Lower half of a slide-in battery case for a toy quadcopter. A child pulls it out by hand, with under 10 N; it must stay put in flight.

- Datum: the bay's floor and its end wall. The bay is 22.2 mm wide at the floor, leaning out 0.6 degrees a side, and 10.6 mm high. Its floor is 1.1 mm thick and stops, as its side walls do, 34.8 mm from the end wall, with a rounded cut-out 15.6 mm wide that reaches in to 31.3 mm. Two openings, each 7.3 mm long, run right across the floor, centred 10.8 and 22.8 mm from the end wall.
- A notch in the floor, 8.6 mm wide, has its rear edge 28.1 mm from the end wall. The middle 4.0 mm of this edge is bevelled at 40 degrees, from 28.8 mm at the floor's top.
- Two contact blades, 2.0 mm apart and 2.7 mm above the floor, reach 3.2 mm out from the end wall. Their holder, 4.8 mm wide, stands 0.75 mm out from it, from 1.6 mm above the floor up to the roof.
- The ground is 5.6 mm below the floor.
- Contents: a pouch cell 30 x 19 x 7 mm, possibly 1 mm longer, on 1.1 mm of squeezed foam; a board 19.6 x 7.5 x 1.0 mm standing across the nose, with a socket 7.2 x 3.2 x 2.9 mm, 1.0 mm off centre, facing the end wall.
- A lid 1.05 mm thick closes it. A lip inside the nose locates it, with two lugs 1.0 mm square and 0.5 mm deep, 36.1 mm from the end wall and 20.8 mm apart.
- 100,000 a year, from moulds without slides.

The pouch is soft, so the case must be a stiff box: black ABS, 1.05 mm thick, which also takes solvent cement at the lid. The tray is 21.9 mm wide at its floor and 9.25 mm high, and leans like the bay.

The latch is cut into the floor, so the mould still opens straight. Two tongues, 2.8 mm wide, lie across the tray and carry bumps 0.65 mm high that drop into the notch. From root to bump they are 8.2 mm long, so full lift strains them 1.5 x 1.05 x 0.65/8.2² = 1.5%. The bumps rise at 30 degrees and hold at 40. I estimate 4 to 7 N to free them, to be tested with the contacts in the socket, since their grip adds to the child's pull.

The grip fills the floor's cut-out and stands 0.8 mm below it, with three ribs and a front ledge for a thumbnail. Solid, it would be 3.0 mm thick beside walls of 1.05 mm, so it would sink and slow the mould. It is therefore cored from inside to 1.05 mm, in two steps that follow the ledge, since a straight-sided core would leave only 0.6 mm behind the ledge. Five ribs 0.6 mm thick, level with the tray's floor, carry the foam. The two ends beside the core, whose walls take the lid's lugs, stay about 2 mm thick; look for sinks there on the first mouldings.

Ribs on the side walls form a slot for the board, with sloped tops to lead it in. The front wall is open to the top where the socket and the contacts' holder lie. Eight vent slots pierce the floor.

The model, in build123d:

```python
"""Pack tray, in mm. z = 0 is the underside of its floor, 0.05 above the bay's floor;
y = 0 is 16.8 from the bay's end wall, which lies toward +y."""

from math import radians, tan
from build123d import *

FINE_DRAFT = 0.6
WALL = 1.05
LAP = 0.1  # how far a feature runs into the one that carries it
LEAD_IN, RAMP_H = 30.0, 0.6  # angle of the bumps' fronts and of the flared tops of the socket's gap and the board's slot; height of the gap's flare
SCALLOP_W, SCALLOP_Y, SCALLOP_BLEND = 15.6, -14.5, 2.5
SEAT_PLAY = 0.1
PACK_W = 21.9
PACK_H = 10.3
PACK_REAR, PACK_FRONT, PACK_EDGE = -21.2, 16.7, 0.7
HEAD_W, HEAD_Y, HEAD_CORNER = 23.6, -18.3, 1.8
GRIP_H, GRIP_PLAY = 1.15, 0.2
LEDGE_H, LEDGE_INSET, HEAD_EDGE = 0.8, 0.7, 0.8  # the grip stands proud, and its front edge takes a thumb or nail
GRIP_RIBS, GRIP_RIB_W, GRIP_RIB_H = ((-19.1, 10.0), (-17.7, 8.4), (-16.3, 6.4)), 0.7, 0.35  # y, length
CORE_RIB_X, CORE_RIB_W = (-5.0, -2.5, 0.0, 2.5, 5.0), 0.6  # inside the cored grip, under the foam
GATE_Y, GATE_DIMPLE_D = -20.0, 1.0
VENT_X, VENT_Y, VENT_W, VENT_L = (-7.2, -2.5, 2.5, 7.2), (-3.4, 7.4), 2.1, 7.0
SLOT_Y, SLOT_L, SLIT = -9.6, 8.4, 1.0
TONGUE_ROOT, TONGUE_Y = 9.2, (-13.5, -10.7)  # the latch's two tongues lie across the floor
BUMP_H, BUMP_W, BUMP_FLAT, BUMP_HOLD = 0.65, 1.0, 0.05, 40.0  # BUMP_HOLD: the angle of the ramp that holds
LIP_T, LIP_H, LUG_Y = 1.0, 0.5, -19.3  # a lip and two lugs locate the lid, clear of the cell
GUARD_H = 7.5
GUARD_T = 1.0
GUARD_Y = 12.1
GUARD_RIB = 1.0
GUARD_PLAY = 0.1
POWER_X = 1.0
POWER_W = 7.2
POWER_WINDOW_X = (-1.8, 4.6)
POWER_WINDOW_Y = (14.3, 15.4)


def slope(angle):
    return tan(radians(angle))


def block(x, y, z):
    """A box between pairs of coordinates."""
    return Solid.make_box(x[1] - x[0], y[1] - y[0], z[1] - z[0], Plane((x[0], y[0], z[0])))


def peg(d, z0, z1, draft=0.0, at=(0, 0)):
    """A round peg, d across at z0, that widens upward by its draft."""
    base = Plane((*at, z0))
    if not draft:
        return Solid.make_cylinder(d / 2, z1 - z0, base)
    return Solid.make_cone(d / 2, d / 2 + (z1 - z0) * slope(draft), z1 - z0, base)


def drafted(x, y, z, x_draft, y_draft, corner=0.0):
    """A block with the plan x, y at its foot; its sides lean outward by their drafts."""
    with BuildPart() as part:
        for level in z:
            with BuildSketch(Plane.XY.offset(level)):
                rise = level - z[0]
                size = x[1] - x[0] + 2 * rise * slope(x_draft), y[1] - y[0] + 2 * rise * slope(y_draft)
                with Locations((sum(x) / 2, sum(y) / 2)):
                    RectangleRounded(*size, corner) if corner else Rectangle(*size)
        loft(ruled=True)
    return part.part


def both(width, middle=0.0):
    return middle - width / 2, middle + width / 2


def cross_prism(points, width):
    """An outline in y and z, drawn out to both sides."""
    with BuildPart() as part:
        with BuildSketch(Plane.YZ):
            with BuildLine():
                Polyline(*points, close=True)
            make_face()
        extrude(amount=width / 2, both=True)
    return part.part


def rounded_below(solid, radius):
    return solid.fillet(radius, solid.faces().sort_by(Axis.Z)[0].edges())


BUMP_FRONT = SLOT_Y - SLIT / 2
BUMP_CREST = BUMP_FRONT - BUMP_H / slope(LEAD_IN) - BUMP_FLAT
BUMP_BACK = BUMP_CREST - BUMP_H / slope(BUMP_HOLD)
BUMP_SPAN = SLIT + 2 * BUMP_W
SCALLOP_R = (SCALLOP_W**2 / 4 + (SCALLOP_Y - HEAD_Y) ** 2) / (2 * (SCALLOP_Y - HEAD_Y))


def scallop(z0, z1, inset=0.0, width=SCALLOP_W + 2 * SCALLOP_BLEND):
    """The cut-out in the floor, blended into the floor's rear edge; inset, it is the pack's grip."""
    edge, radius = HEAD_Y + GRIP_PLAY, SCALLOP_R
    with BuildPart() as part:
        with BuildSketch(Plane.XY.offset(z0)) as plan:
            with Locations((0, SCALLOP_Y - radius)):
                Circle(radius - inset)
            with Locations((0, edge - inset)):
                Rectangle(width, 4 * radius, align=(Align.CENTER, Align.MAX))
            fillet(plan.vertices().filter_by_position(Axis.X, -SCALLOP_W / 2, SCALLOP_W / 2).filter_by_position(Axis.Y, edge - inset - LAP, edge - inset + LAP), SCALLOP_BLEND + inset)
            with Locations((0, PACK_REAR + HEAD_CORNER)):
                Rectangle(2 * width, 4 * radius, align=(Align.CENTER, Align.MAX), mode=Mode.SUBTRACT)
        extrude(amount=z1 - z0, dir=(0, 0, 1))
    return part.part


TRAY_H = PACK_H - WALL
TRAY_FLARE = TRAY_H * slope(FINE_DRAFT)
ROOM_W = PACK_W - 2 * WALL
ROOM_Y = (PACK_REAR + WALL, PACK_FRONT - TRAY_FLARE - WALL)
GRIP_Z = -GRIP_H - LEDGE_H


def vents():
    with BuildPart() as part:
        with BuildSketch(Plane.XY.offset(-LAP)):
            with Locations(*[(x, y) for x in VENT_X for y in VENT_Y]):
                RectangleRounded(VENT_W, VENT_L, 0.7)
        extrude(amount=WALL + 2 * LAP)
    return part.part


def socket_notch():
    """The gap in the tray's front wall in which the pack's socket lies."""
    x, y = both(POWER_W + 2 * SEAT_PLAY, POWER_X), (ROOM_Y[1] - 1, PACK_FRONT + 1)
    return drafted(x, y, (WALL, TRAY_H), FINE_DRAFT, 0) + drafted(x, y, (TRAY_H - RAMP_H, TRAY_H), LEAD_IN, 0)


def grip_core():
    """The room inside the grip, a wall's thickness behind each step of its outside, less the ribs that carry the foam."""
    foot, top = GRIP_Z + WALL, WALL + LAP
    with BuildPart() as part:
        for z, inset in ((GRIP_Z, LEDGE_INSET), (-GRIP_H, GRIP_PLAY)):
            add(peg(2 * (SCALLOP_R - inset - WALL), z + WALL, top, FINE_DRAFT, (0, SCALLOP_Y - SCALLOP_R)))
        # A groove lightens the head to both sides
        add(drafted(both(ROOM_W), (PACK_REAR, HEAD_Y - WALL), (WALL - GRIP_H, top), FINE_DRAFT, FINE_DRAFT))
        # All of it stays inside the tray's room, so that it draws upward
        add(drafted(both(ROOM_W - 2 * LAP), (ROOM_Y[0] + LAP, SCALLOP_Y), (foot, top), FINE_DRAFT, FINE_DRAFT, 0.5), mode=Mode.INTERSECT)
        for x in CORE_RIB_X:
            add(drafted(both(CORE_RIB_W, x), (PACK_REAR, SCALLOP_Y), (foot - LAP, top + LAP), -FINE_DRAFT, 0), mode=Mode.SUBTRACT)
    return part.part


def lugs(top, play=0.0):
    """The lid's two lugs, or with play their seats in the head's side walls."""
    return [block(both(LIP_T + 2 * play, side * (ROOM_W + LIP_T) / 2), both(LIP_T + 2 * play, LUG_Y), (top - LIP_H - play, top)) for side in (-1, 1)]


with BuildPart() as part:
    add(rounded_below(drafted(both(PACK_W), (HEAD_Y - 1, PACK_FRONT - TRAY_FLARE), (0, TRAY_H), FINE_DRAFT, FINE_DRAFT, 1.2).solid(), PACK_EDGE))
    # The head fills the bay's scallop; a ribbed pad stands on it, inside a narrow step
    with BuildPart() as head:
        add(drafted(both(HEAD_W), (PACK_REAR, HEAD_Y - TRAY_FLARE), (GRIP_Z, TRAY_H), FINE_DRAFT, FINE_DRAFT))
        fillet(head.edges().filter_by(lambda e: e.length > TRAY_H and abs(e.center().Z - (GRIP_Z + TRAY_H) / 2) < 1 and e.center().Y < PACK_REAR), HEAD_CORNER)
        fillet(head.faces().sort_by(Axis.Z)[0].edges().sort_by(Axis.Y)[:-1], HEAD_EDGE)
        add(block(both(2 * HEAD_W), (HEAD_Y + GRIP_PLAY - LEDGE_INSET, 0), (GRIP_Z, -GRIP_H)), mode=Mode.SUBTRACT)
    add([scallop(-GRIP_H, LAP, GRIP_PLAY), scallop(GRIP_Z, -GRIP_H, LEDGE_INSET)])
    with BuildSketch(Plane.XY.offset(GRIP_Z)):
        for y, length in GRIP_RIBS:
            with Locations((0, y)):
                SlotOverall(length, GRIP_RIB_W)
    extrude(amount=-GRIP_RIB_H)
    add(peg(GATE_DIMPLE_D, GRIP_Z, GRIP_Z + 0.2, -30, (0, GATE_Y)), mode=Mode.SUBTRACT)

    add(drafted(both(ROOM_W), ROOM_Y, (WALL, TRAY_H), FINE_DRAFT, FINE_DRAFT, 0.5), mode=Mode.SUBTRACT)
    add(grip_core(), mode=Mode.SUBTRACT)
    add(vents(), mode=Mode.SUBTRACT)
    add(socket_notch(), mode=Mode.SUBTRACT)
    add(block(POWER_WINDOW_X, POWER_WINDOW_Y, (0, WALL)), mode=Mode.SUBTRACT)
    add(lugs(TRAY_H, SEAT_PLAY / 2), mode=Mode.SUBTRACT)

    # The latch: two tongues in the floor, whose bumps drop into the bay's notch; 4 to 7 N push them in or draw them out
    add(cross_prism([(BUMP_BACK, 0), (BUMP_CREST, -BUMP_H), (BUMP_CREST + BUMP_FLAT, -BUMP_H), (BUMP_FRONT, 0)], BUMP_SPAN))
    with BuildSketch(Plane.XY.offset(-BUMP_H)):
        with Locations((0, TONGUE_Y[0] - SLIT / 2), (0, TONGUE_Y[1] + SLIT / 2)):
            RectangleRounded(2 * TONGUE_ROOT, SLIT, 0.4)
        with Locations((0, TONGUE_Y[1])):
            Rectangle(BUMP_SPAN, SLIT, mode=Mode.SUBTRACT)
        with Locations((0, SLOT_Y)):
            RectangleRounded(SLOT_L, SLIT, 0.4)
        with Locations((0, (TONGUE_Y[0] + SLOT_Y) / 2)):
            Rectangle(SLIT, SLOT_Y - TONGUE_Y[0] + SLIT / 2)
    extrude(amount=BUMP_H + WALL, mode=Mode.SUBTRACT)

    # Ribs that make a slot for the protection board, with a lead-in
    for y in (GUARD_Y - GUARD_PLAY - GUARD_RIB / 2, GUARD_Y + GUARD_T + GUARD_PLAY + GUARD_RIB / 2):
        for side in (-1, 1):
            add(drafted(both(2 * GUARD_RIB, side * ROOM_W / 2), both(GUARD_RIB, y), (WALL, WALL + GUARD_H), -FINE_DRAFT, -FINE_DRAFT))
    add(drafted(both(ROOM_W + LAP), both(GUARD_T + 2 * GUARD_PLAY, GUARD_Y + GUARD_T / 2), (WALL + GUARD_H - 0.8, WALL + GUARD_H), 0, LEAD_IN), mode=Mode.SUBTRACT)

result = part.part
```
